600 a year, two per kiosk: a guide for the sliding rod of a door lock, one near the door's top and one near its foot.

The rod is flat steel, 10 mm wide and 4.76 mm thick, and slides 20 mm lengthwise. It passes into a keeper on the cabinet that starts 5 mm beyond the guide.

Measure from the inside corner of the door, between its front skin and its side flange. The bend there has a 2.5 mm inside radius. The rod's centre is 30.6 mm from the flange and 47.3 mm behind the skin, its width parallel to the skin. The cabinet's face is 80 mm behind the skin.

If somebody pulls hard at the locked door's edge, the rod presses rearward on the guide with 550 N. The guide must not let the rod rattle out of line.

The force tries to pull the guide away from the skin, so I tie it to both faces of the corner: a flat plate on edge, welded along skin and flange. Plain S235 plate, 4.76 mm thick, laser cut with its slot in one pass, needs no bending. The same piece serves top and bottom.

The slot is 10.8 x 5.56 mm, 0.4 mm clear of the rod all round, enough for a powder coat and a free slide. Behind it stands a 7.6 mm web that takes the pull. As a simple beam across the slot it sees 550 x 10.8 / 4 / 45.8 = 32 MPa.

The plate ends 57.7 mm behind the skin, well short of the cabinet. Its inner corner is cut off by 4 mm to clear the door's bend, and its free rear corner is rounded 6 mm.

The model, in CadQuery:

```python
"""Rod guide. x runs along the skin from the cabinet's left side, y rearward from the skin's front face, z through the plate.
The door's inside corner, between skin and flange, lies at x = 781.4, y = 1.9."""

import cadquery as cq

SKIN = 1.9
HEAVY = 4.76
DOOR_SEAM = 778
DOOR_GAP = 3
CAM_Y = 42
CAM_T = HEAVY
ROD_W = 10
ROD_Y = CAM_Y + CAM_T + 0.1
BOLT_X = 812

seam, right, rear = DOOR_SEAM + DOOR_GAP / 2 + SKIN, BOLT_X + 20, ROD_Y + HEAVY + 8

guide = (
    cq.Workplane("XY", origin=(seam, SKIN, 0))
    .box(right - seam, rear - SKIN, HEAVY, centered=False)
    .edges("<X and <Y")
    .chamfer(4)
    .edges(">X and >Y")
    .fillet(6)
)

rod_slot = (
    cq.Workplane("XY", origin=(BOLT_X, ROD_Y + HEAVY / 2, 0))
    .rect(ROD_W + 0.8, HEAVY + 0.8)
    .extrude(HEAVY)
    .edges("|Z")
    .fillet(0.3)
)

result = guide.cut(rod_slot)
```
